On the outside of a toy robot's right thigh three screws are in plain sight, and a cover must hide them, stay on in play and yet come off with a blade for service. Measured from the hip's axis and the thigh's middle plane, the hip screw sits in an 8.8 mm recess on the axis, its head 18.3 mm out; the two others lie deep in round wells 8 mm ahead and 18 mm below, and 6 mm ahead and 34 mm below, each 5.74 mm wide at 14.5 mm out and opening by 0.6° a side. The thigh's skin is a smooth bulge whose crest stands 20.5 mm out at the hip, 21.5 mm at 10 mm below, 21 mm at 25 mm below and 19.5 mm at 42 mm below. Along the thigh's lower hem a band stands 1.2 mm proud of this skin, and the cover must end above it: the band's upper edge lies about 39 mm below the hip at its highest, and falls to about 45.5 mm below at 14 mm ahead. One is needed per robot, 100,000 a year.

The screw wells are already there, so I use them as sockets and add no clips to the thigh. The cover is an ABS moulding 1.8 mm thick, and its back follows the skin at 0.05 mm, so it lies flat.

Two pegs reach into the wells. Each is 5.3 mm across, too loose to hold by itself, and carries six small ribs that measure 5.94 mm across. They are crushed by 0.2 mm on the way in. That grips in spite of moulding tolerance, and still lets go when the panel is prised. The pegs are hollow, 3.2 mm inside, so that the face doesn't sink over them.

A round cap of 11 mm radius, centred 6 mm below the hip, covers the recess of the hip screw and stands out to 24.6 mm. It is hollow too, with a 1.5 mm wall. The raised vent with two slats is decoration.

CAD program (CadQuery, mm):

```python
"""Thigh panel right."""

import math
import cadquery as cq

THIN = 1.5
DRAFT = 1
PIN_DRAFT = 0.6
SKIN_DRAFT = 2.5  # of sculpted shells, at the seam
FIT = 0.05  # a side, between pieces that are set in each other
SECTIONS = 18  # of a sculpted shell
REACH = 45  # past the top of any half shell
THIGH = ((-55, -21.5, 19, 18.5, 16.5, 0.65), (-42, -22, 21.5, 19.5, 17, 0.65), (-25, -23.5, 23.5, 21, 16.8, 0.65), (-10, -23, 23.5, 21.5, 15.3, 0.65), (0, -21.5, 22, 20.5, 13.8, 0.6),
         (8, -18, 18, 17, 11.3, 0.5), (13, -11.5, 11.5, 11, 7, 0.3), (15.3, -3, 3, 2.5, 2.2, 0.2))
THIGH_SCREWS = [(-8, -18, -3), (-6, -34, -3)]
PANEL = [(-17.3, -44.6, 1), (-18.8, -20, 60), (-16.8, 9, 13), (16.8, 9, 15), (17.5, -22, 20), (10, -37.5, 4), (-4, -37.5, 8)]
PANEL_T = 1.8
PEG_Z, PEG_RIB = 14.5, 2.97  # its ribs are 0.2 larger across than the well
PANEL_CAP = (0, -6, 11, 24.6)
PANEL_VENT = [(-8, -31), (3, -31), (7, -20.5), (-8, -20.5)]


def tan(degrees):
    return math.tan(math.radians(degrees))


def outline(plane, points, radius=0, grow=0.0):
    """A closed line on a workplane through counterclockwise corners (x, y) or (x, y, radius), set off to the outside by grow."""
    spots = [cq.Vector(*p[:2]) for p in points]
    corners = []
    for k, spot in enumerate(spots):
        come, go = (spot - spots[k - 1]).normalized(), (spots[(k + 1) % len(spots)] - spot).normalized()
        out = cq.Vector(come.y + go.y, -come.x - go.x) * (1 / (1 + come.dot(go)))
        turn, r = math.atan2(come.cross(go).z, come.dot(go)), points[k][2] if len(points[k]) > 2 else radius
        r = max(r + grow * math.copysign(1, turn), 0) if r else 0
        at, run = spot + out * grow, r * math.tan(abs(turn) / 2)
        middle = at + (go - come).normalized() * (r * (1 / math.cos(turn / 2) - 1))
        corners.append((r, *((p.x, p.y) for p in (at - come * run, middle, at + go * run))))
    line = plane.moveTo(*corners[0][3])
    for r, start, middle, end in corners[1:] + corners[:1]:
        line = line.lineTo(*start)
        if r:
            line = line.threePointArc(middle, end)
    return line.close()


def cone(d, z0, z1, draft=PIN_DRAFT):
    """A round of diameter d at z0 that runs to z1; draft narrows it on the way."""
    length = z1 - z0
    return cq.Workplane(obj=cq.Solid.makeCone(d / 2, d / 2 - length * tan(draft), length, cq.Vector(0, 0, z0), cq.Vector(0, 0, 1)))


def eased(rows, count):
    """Rows at even steps, on curves that pass through the given ones and never overshoot them."""
    steps = [math.hypot(b[0] - a[0], max(abs(v - u) for u, v in zip(a[1:4], b[1:4]))) for a, b in zip(rows, rows[1:])]
    rates = [[(v - u) / h for u, v in zip(a, b)] for a, b, h in zip(rows, rows[1:], steps)]
    slopes = [rates[0], *([2 * p * q / (p + q) if p * q > 0 else 0 for p, q in zip(a, b)] for a, b in zip(rates, rates[1:])), rates[-1]]
    out = []
    for i in range(count):
        s, k = i * sum(steps) / (count - 1), 0
        while k < len(steps) - 1 and s > steps[k]:
            s, k = s - steps[k], k + 1
        t, h = s / steps[k], steps[k]
        out.append([(1 + 2 * t) * (1 - t) ** 2 * a + t * (1 - t) ** 2 * h * p + t * t * (3 - 2 * t) * b + t * t * (t - 1) * h * q for a, b, p, q in zip(rows[k], rows[k + 1], slopes[k], slopes[k + 1])])
    return out


def set_in(rows, inset):
    """The rows of the surface that lies inset under the given one."""
    lines = []
    for column, way in ((1, -1), (2, 1), (3, 1)):
        ahead = [cq.Vector(b[0] - a[0], b[column] - a[column]).normalized() for a, b in zip(rows[:1] + rows, rows[1:] + rows[-1:])]
        lines.append([(row[0] + inset * way * d.y, row[column] - inset * way * d.x) for row, d in zip(rows, ahead)])

    def value(line, at):
        k = min(max(sum(p[0] <= at for p in line), 1), len(line) - 1)
        (t0, v0), (t1, v1) = line[k - 1:k + 1]
        return v0 + (v1 - v0) * min(max((at - t0) / (t1 - t0), 0), 1)

    return [(at, value(lines[0], at), value(lines[1], at), high, *row[4:]) for (at, high), row in zip(lines[2], rows)]


def arch(fullness, past):
    """Poles of a half section of unit size, from an ellipse (0) to nearly square (1), run on past the seam."""
    right = [r + (s - r) * fullness for r, s in zip((1, 1 + 0.45j, 0.77 + 0.9j, 0.29 + 1.2j), (1, 1 + 1.015j, 1 + 1.015j, 1 + 1.015j))]
    poles = right + [-p.conjugate() for p in reversed(right)]
    for t in (1 + past, (1 + 2 * past) / (1 + past)):
        longer = []
        while poles:
            longer.append(poles[0])
            poles = [p + (q - p) * t for p, q in zip(poles, poles[1:])]
        poles = longer[::-1]
    return poles


def skin(rows, inset):
    """The upper half of a smooth body through rows (Y, X from, X to, height above the seam, below it, fullness)."""
    fine = eased([(*r[:4], r[5]) for r in rows], 4 * SECTIONS + 1)
    wires = []
    for y, a, b, high, full in set_in(fine, inset)[::4]:
        half, lean = (b - a) / 2, high * tan(SKIN_DRAFT)
        poles = [cq.Vector((a + b) / 2 + p.real * (half - lean * p.imag), y, high * p.imag) for p in arch(full, 0.02 + 0.004 * inset)]
        back = [poles[-1], cq.Vector((a + b) / 2, y, -(half + 2 * inset + 4)), poles[0]]
        wires.append(cq.Wire.assembleEdges([cq.Edge.makeBezier(poles), cq.Edge.makeBezier(back)]))
    return cq.Workplane(obj=cq.Solid.makeLoft(wires))


def raised(body, points, radius=0, grow=0.0):
    """A panel with this outline that reaches up to a larger body."""
    base = cq.Workplane("XY", origin=(0, 0, -0.3))
    return outline(base, points, radius, grow).extrude(REACH + 0.3, taper=DRAFT / 1.5).intersect(body)


def panel_cap(inset=0.0):
    x, y, r, top = PANEL_CAP
    profile = [(-inset, 17), (r + 0.3, 17), (r, top, 1.6), (-inset, top)]
    return outline(cq.Workplane("XZ", origin=(x, y, 0)), profile, grow=-inset).revolve(360, (0, 0, 0), (0, 1, 0))


def panel_peg(x, y):
    """Six crush ribs hold it in a screw well of the thigh, so that the panel can be prised off."""
    corners, z0, z1 = [(2.3, -0.6), (PEG_RIB, 0), (2.3, 0.6)], PEG_Z + 0.6, REACH - 1
    low = outline(cq.Workplane("XY", origin=(0, 0, z0)), corners).val()
    high = outline(cq.Workplane("XY", origin=(0, 0, z1)), corners, grow=(z1 - z0) * tan(PIN_DRAFT)).val()
    rib = cq.Workplane(obj=cq.Solid.makeLoft([low, high]))
    peg = cone(5.3, PEG_Z, REACH, -PIN_DRAFT)
    for k in range(6):
        peg = peg.union(rib.rotate((0, 0, 0), (0, 0, 1), 60 * k + 15))
    return peg.cut(cone(3.2, PEG_Z - 0.5, REACH + 1)).translate((x, y, 0))


def make_thigh_panel_left():
    vent = raised(skin(THIGH, -PANEL_T - 1), PANEL_VENT, 1.2)
    slats = (
        cq.Workplane("XY", origin=(0, 0, -0.3))
        .pushPoints([(-1.75, y) for y in (-24, -27.5)])
        .rect(7.5, 1.2)
        .extrude(REACH + 0.3)
        .cut(skin(THIGH, -PANEL_T - 0.3))
    )
    hollow = skin(THIGH, -FIT).union(panel_cap(THIN))
    for x, y, level in THIGH_SCREWS:
        hollow = hollow.cut(panel_peg(x, y))
    return (
        raised(skin(THIGH, -PANEL_T), PANEL[::-1], grow=0.2)
        .union(vent)
        .union(panel_cap())
        .cut(hollow)
        .cut(slats)
    )


piece = make_thigh_panel_left()

result = piece.mirror("YZ")
```
